A key-driven deadbolt needs a solid end that enters the door frame's keeper, a pocket of 36 × 13 mm. The end slides 18 mm through a window of 35.7 × 12.7 mm in a 1.5 mm edge plate, and projects at least 16 mm when thrown. The window is centred 12.5 mm off the door's face. Two steel plates, face to face and 5 mm thick together, drive it from behind; they lie 9.3 to 14.3 mm off the door. Their tang is 30 mm high with 1.25 mm corners, centred on the window, and ends 15 mm beyond the edge plate's outer face when thrown. Each has three 4 mm holes, 7 mm beyond that face, one level with the window's middle and the others 9 mm above and below. Between 2.5 and 3.5 mm behind that face the plates widen, to reach 16.7 mm above and 17.2 mm below the window's middle. The thrown end must take 1 kN pushing it in, and 1 kN toward the door 3 mm outside the plate. Yearly need: 60,000, with a finish fit to be seen.

The two plates have to become one with the head, so I die-cast zinc round them. The metal runs through their three holes and locks them in. The head is then chromed.

It is 22 mm long: 18.5 mm projects and 3.5 mm stays behind the plate's outer face. After 18 mm of travel 0.5 mm still stands out, so the window is never empty.

The section is 35.2 × 12.2 mm at the root and shrinks by 0.6° a side, so that the die releases it. That leaves 0.27 mm a side in the window at the tightest point, as the root itself stays 2 mm behind the plate's inner face. The tip is crowned by 0.6 mm across its thickness.

End load reaches the steel over the tang's end, about 1000 / (27.5 × 5) = 7 MPa. The tang lies 0.7 mm off the middle, so the zinc beside it is about 3 mm thick on one side and 4 on the other. No wall is heavy enough to need a core.

CAD program (FreeCAD, mm):

```python
"""Bolt head, as thrown.

X runs out through the edge plate, Y up, and Z off the door's face, which is Z = 0.
The edge plate's outer face is at X = 35 (BACKSET), the window's middle at Y = 37.5 (BOLT_Y).
"""

import math
import FreeCAD as App
import Part
from FreeCAD import Vector

DEPTH = 25
BACKSET = 35
MID = DEPTH / 2
HEAD_ROOT = BACKSET - 3.5
HEAD_R = 0.6
HEAD_DRAFT = 0.6
BOLT_Y, BOLT_H, BOLT_T, BOLT_OUT, BOLT_CROWN = 37.5, 35, 12, 18.5, 0.6
STEP, OVERSTEP = 9, 0.15  # the plates' travel for one turn of the key, and a little over
TAIL_LEVEL = 11.8
TAIL_T = 2.5
TAIL_TOP, TANG_H, TAIL_END, TOOTH_W = 54.2, 30, 50, 4.2
BOLT_KEYS, BOLT_KEY_D = [(42, BOLT_Y + y) for y in (-9, 0, 9)], 4  # holes that the zinc keys in
CAM_R, CAM_PIN_D = 5, 4.5  # crank pin that the key turns to drive the plates: its radius of swing and its diameter
PLUG_Y = 20.5
TOOTH_Y = PLUG_Y + math.sqrt((CAM_R + CAM_PIN_D / 2 + TOOTH_W / 2) ** 2 - (STEP + OVERSTEP) ** 2)


def make_bolt_tang(plates=1):
    """The end of one or both steel plates (the bolt's tail) that sits in the head, with the holes that the zinc fills."""
    low = TOOTH_Y - TOOTH_W / 2
    foot, top = BOLT_Y - TANG_H / 2, BOLT_Y + TANG_H / 2
    tang = [(HEAD_ROOT + 1, foot), (TAIL_END, foot), (TAIL_END, top), (HEAD_ROOT + 1, top)]
    root = [(HEAD_ROOT, TAIL_TOP), (HEAD_ROOT - 1, TAIL_TOP), (HEAD_ROOT - 1, low), (HEAD_ROOT, low)]
    level = TAIL_LEVEL - TAIL_T
    keys = [Part.makeCylinder(BOLT_KEY_D / 2, plates * TAIL_T, Vector(x, y, level)) for x, y in BOLT_KEYS]
    points = [Vector(x, y, level) for x, y in tang + root]
    plate = Part.Face(Part.makePolygon(points + points[:1])).extrude(Vector(0, 0, plates * TAIL_T))
    corners = [
        e for e in plate.Edges
        if e.BoundBox.ZLength > TAIL_T / 2 and e.CenterOfMass.x > HEAD_ROOT + 0.5
    ]
    return plate.makeFillet(TAIL_T / 2, corners).cut(keys)


def make_head_profile(x, r):
    """The head's outline at x, with corners of radius r about the same four centres."""
    half_h, half_t = (BOLT_H + 0.2) / 2 - HEAD_R, (BOLT_T + 0.2) / 2 - HEAD_R
    arcs = []
    for y, z, start in ((1, 1, 0), (-1, 1, 90), (-1, -1, 180), (1, -1, 270)):
        centre = Vector(x, BOLT_Y + y * half_h, MID + z * half_t)
        angles = [math.radians(start + a) for a in (0, 45, 90)]
        arcs.append([centre + Vector(0, r * math.cos(a), r * math.sin(a)) for a in angles])
    edges = []
    for i, arc in enumerate(arcs):
        edges.append(Part.Arc(*arc).toShape())
        edges.append(Part.LineSegment(arc[2], arcs[(i + 1) % 4][0]).toShape())
    return Part.Wire(edges)


tip, crown_r = BACKSET + BOLT_OUT, (BOLT_T / 2) ** 2 / (2 * BOLT_CROWN)
length = tip - HEAD_ROOT + 1
end_r = HEAD_R - length * math.tan(math.radians(HEAD_DRAFT))
crown = Part.makeCylinder(crown_r, 2 * BOLT_H, Vector(tip - crown_r, BOLT_Y - BOLT_H, MID), Vector(0, 1, 0))
head = Part.makeLoft(
    [make_head_profile(HEAD_ROOT, HEAD_R), make_head_profile(HEAD_ROOT + length, end_r)],
    True,  # solid
    True,  # ruled
)
head = head.common(crown).cut(make_bolt_tang(2)).removeSplitter()

result = head
Part.show(result)
```
